Design the lid of a plug-in power module, 40,000 a year, indoors. Origin: the module's lower left front corner; x right, y back, z up; mm. It lies between z=106.5 and 107.5, 167.5×320, stepping in 3 on the right at y=105–108. A bay wall passes 1 above.

Left wall: inner face x=1. Right wall: 1 thick, with a turned-in rim, notched at y=73, 157, 259.5 for hooks that slide 3.5 forward. M3 screws (x,y): (5.5,15), (77,5.5), (152.5,5.5), (39,313), (132.5,313), (52.5,192.5), (52.5,287.5).

Hold down a mains inlet: top z=103, x=98, y=0–19. Beneath hangs a latch spring: 3.2 rivet (124.7,70), 3 mm pilot (124.7,40), 100 N pull; two 1.2 thick teeth, 16.2 overall, rise at y=6–14.5. Shielding strip: 16 hook pairs, pitch 9.5, rows 9.8 apart, about (83.75,55), seat 0.7 deep. Admit air around x=51 and 110, y=100–190. Test openings: 3 mm (117,256), 9.5×17.5 (117,280).

With a bay wall only 1 mm above, no fastener may stand up, so all seven screws and the latch rivet are countersunk. I take 1 mm galvanised steel: the blank is cut and formed first, then a second die pierces it.

Screws along both long edges would slow assembly. Instead three tabs on the right turn down and carry hooks that reach 3 mm forward under the wall's rim. On the left a skirt 7 mm deep lies just inside the wall from y=24 to 300.

Over the inlet the sheet is sunk 3.5 mm, so its underside meets the inlet's top at z=103. The walls of the recess slope at 45 degrees, which keeps the stretch mild. The shielding strip gets a channel 0.7 mm deep with two rows of 5.2 × 1.5 mm slots.

The teeth rise through slots 3 × 10.5 mm, 1 mm longer than a tooth at each end. Air enters through two fields of 4.5 mm hexagons with webs of about 1 mm, roughly 66% open.

The part in CadQuery (millimetres):

```python
"""Cover."""

from math import cos, radians
import cadquery as cq

W, H, L, T = 167.5, 107.5, 320, 1  # one sheet thickness throughout, which is also the radius of the bends
TOP, PLAY = H - T, 0.1
STEP, STEP_Y = 3, 105  # the right wall steps in, which keys the module to its bay
REAR_W = W - STEP
MID_Y = 55  # middle of the shielding strip
EDGE_TABS = [(W, 73), (REAR_W, 157), (REAR_W, 259.5)]
EDGE_TAB = (4.5, 6.3)
HOOK, SLIDE = (3, 3.5), 3.5  # the cover slides toward the face, and each tab hooks under the rim and behind the wall
SKIRT = (24, 300, 7)  # from, to, depth: the cover's left edge turns down inside the wall
INSET = T + PLAY
RIVET_HOLE = 3.3
RIVET_HEAD = 5.8
RIVET_CONE = 120
SPARE_D = 3
M3_HEAD = 5.5
M3_SINK = 4
FACE_SCREWS = [(5.5, 15), (77, 5.5), (152.5, 5.5)]
NOSE_SCREWS = [(39, 313), (132.5, 313)]
VENT, VENT_ROWS, VENT_CELLS, VENT_X, VENT_Y = (4.5, 5.5, 4.8), 18, 6, (51, 110), 104
RECESS = (19, 20, 2.5)  # floor of the recess that holds the inlet down, half of it on the cover
WINDOW, WINDOW_AT, PROBE_AT = (9.5, 17.5), (117, 280), (117, 256)
HOOK_PITCH = 9.5
TOP_HOOKS = 16
SLOT, SLOT_OFF, CHANNEL_W, CHANNEL_H = (5.2, 1.5), 4.9, 13.5, 0.7
INLET_X = 98
INLET_Z = 93
INLET_BODY = (27.3, 20, 19)
LEAF_X = 124.7
LEAF_T = 1.2
LEAF_RIVET, LEAF_PILOT = (LEAF_X, MID_Y + 15), (LEAF_X, MID_Y - 15)  # a pin in the pilot holes lines the leaf up for riveting
TOOTH_Y = (6, 14.5)
TOOTH_SPAN = 16.2
TOOTH_SLOT = (3, 10.5)
SINK_X = 52.5
SINK_SCREWS = (192.5, 287.5)
X = cq.Vector(1, 0, 0)
Z = cq.Vector(0, 0, 1)


def block(x, y, z):
    """A box between limits."""
    size = [b - a for a, b in (x, y, z)]
    return cq.Workplane(origin=(x[0], y[0], z[0])).box(*size, centered=False)


def flange(sheet, corner, toward, parent, width, length, t=T, r=T, relief=0.5):
    """A flange and its reliefs. corner: middle of the outer corner; parent: the way into the sheet that it leaves."""
    plane = cq.Plane(corner, toward, toward.cross(parent))
    reliefs = (
        cq.Workplane(plane)
        .rect(t, r + t + relief * t, centered=False)
        .extrude(width / 2 + t, both=True)
    )
    bend = (
        cq.Workplane(plane)
        .moveTo(0, r + 2 * t)
        .lineTo(0, r + t)
        .tangentArcPoint((r + t, 0), relative=False)
        .lineTo(length, 0)
        .lineTo(length, t)
        .lineTo(r + t, t)
        .tangentArcPoint((t, r + t), relative=False)
        .lineTo(t, r + 2 * t)
        .close()
        .extrude(width / 2, both=True)
    )
    return sheet.cut(reliefs).union(bend)


def dent(sheet, at, length, width, r, depth):
    """An emboss with walls at 45 degrees, sunk into the sheet from the point on its outer face."""
    rim = cq.Sketch().rect(length + 2 * depth, width + 2 * depth).vertices().fillet(r + depth).reset()
    floor = cq.Sketch().rect(length, width).vertices().fillet(r).reset()
    hollow = (
        cq.Workplane()
        .placeSketch(rim, floor.moved(cq.Location((0, 0, -depth))))
        .loft(ruled=True)
        .translate(at)
    )
    return sheet.union(hollow.translate((0, 0, -T))).cut(hollow)


def channel_size(hooks):
    return (hooks - 1) * HOOK_PITCH + SLOT[0] + 3, CHANNEL_W, 0.75, CHANNEL_H


def honeycomb(vent, x, y, counts, width):
    """Staggered rows of hexagons, from the row at y upward, clipped to the field's left and right edge."""
    places = [(row * vent[2], (i - (n - 1) / 2) * vent[1]) for row, n in enumerate(counts) for i in range(n)]
    field = cq.Workplane(origin=(x, y, H)).box(width, 2 * L, 10 * T)
    return (
        cq.Workplane(cq.Plane((x, y, H), (0, 1, 0), (0, 0, 1)))  # local x runs up the rows
        .pushPoints(places)
        .polygon(6, vent[0] / cos(radians(30)))
        .extrude(-3 * T)
        .intersect(field)
    )


TOP_SEAT = (W / 2, MID_Y, H)


def tab_ends(y):
    """From the tip of the hook to the back of its tab."""
    return y - EDGE_TAB[0] / 2 - HOOK[0], y + EDGE_TAB[0] / 2


def cover_pressing(front):
    """The cover as formed, with its countersunk holes but before the other openings are pierced; its front edge lies at y = front."""
    cover = (
        cq.Workplane(origin=(0, 0, TOP))
        .polyline([(0, front), (W, front), (W, STEP_Y), (REAR_W, STEP_Y + STEP), (REAR_W, L), (0, L)])
        .close()
        .extrude(T)
        .edges("|Z")
        .fillet(2)
    )
    cover = dent(cover, (INLET_X, 0, H), *RECESS, TOP - INLET_Z - INLET_BODY[1] / 2)
    cover = cover.cut(block((0, W), (-L, front), (0, H)))
    cover = dent(cover, TOP_SEAT, *channel_size(TOP_HOOKS))

    start, end, depth = SKIRT
    cover = cover.cut(block((0, INSET), (start - T, end + T), (TOP, H)))
    cover = flange(cover, (INSET, (start + end) / 2, H), -Z, X, end - start, depth)

    for x, y in EDGE_TABS:
        tip, back = tab_ends(y)
        cover = cover.cut(block((x - INSET - 2.5 * T, x), (tip - T, back + SLIDE), (TOP, H)))
        cover = flange(cover, (x - INSET, y, H), -Z, -X, *EDGE_TAB)
        cover = cover.union(
            block((x - INSET - T, x - INSET), (tip, back), (H - EDGE_TAB[1], H - EDGE_TAB[1] + HOOK[1]))
        )

    return (
        cover.copyWorkplane(cq.Workplane(origin=(0, 0, H)))
        .pushPoints(FACE_SCREWS + NOSE_SCREWS + [(SINK_X, y) for y in SINK_SCREWS])
        .cskHole(M3_SINK, M3_HEAD, 90)
        .pushPoints([LEAF_RIVET])
        .cskHole(RIVET_HOLE, RIVET_HEAD, RIVET_CONE)
    )


cover = cover_pressing(2 * PLAY)

hook_slots = (
    cq.Workplane(origin=TOP_SEAT)
    .rarray(HOOK_PITCH, 2 * SLOT_OFF, TOP_HOOKS, 2)
    .rect(*SLOT)
    .extrude(-3 * T)
)
tooth_slots = (
    cq.Workplane(origin=(LEAF_X, sum(TOOTH_Y) / 2, H))
    .pushPoints([(s * (TOOTH_SPAN / 2 - LEAF_T), 0) for s in (-1, 1)])
    .rect(*TOOTH_SLOT)
    .extrude(-3 * T)
)
window = cq.Workplane(origin=(*WINDOW_AT, TOP)).box(*WINDOW, 4 * T).edges("|Z").fillet(0.5)
spare_holes = (
    cq.Workplane(origin=(0, 0, H))
    .pushPoints([PROBE_AT, LEAF_PILOT])
    .circle(SPARE_D / 2)
    .extrude(-3 * T)
)
cover = cover.cut(hook_slots).cut(tooth_slots).cut(window).cut(spare_holes)

counts, width = [VENT_CELLS + row % 2 for row in range(VENT_ROWS)], (VENT_CELLS - 1) * VENT[1] + VENT[0]
for x in VENT_X:
    cover = cover.cut(honeycomb(VENT, x, VENT_Y, counts, width))

result = cover
```
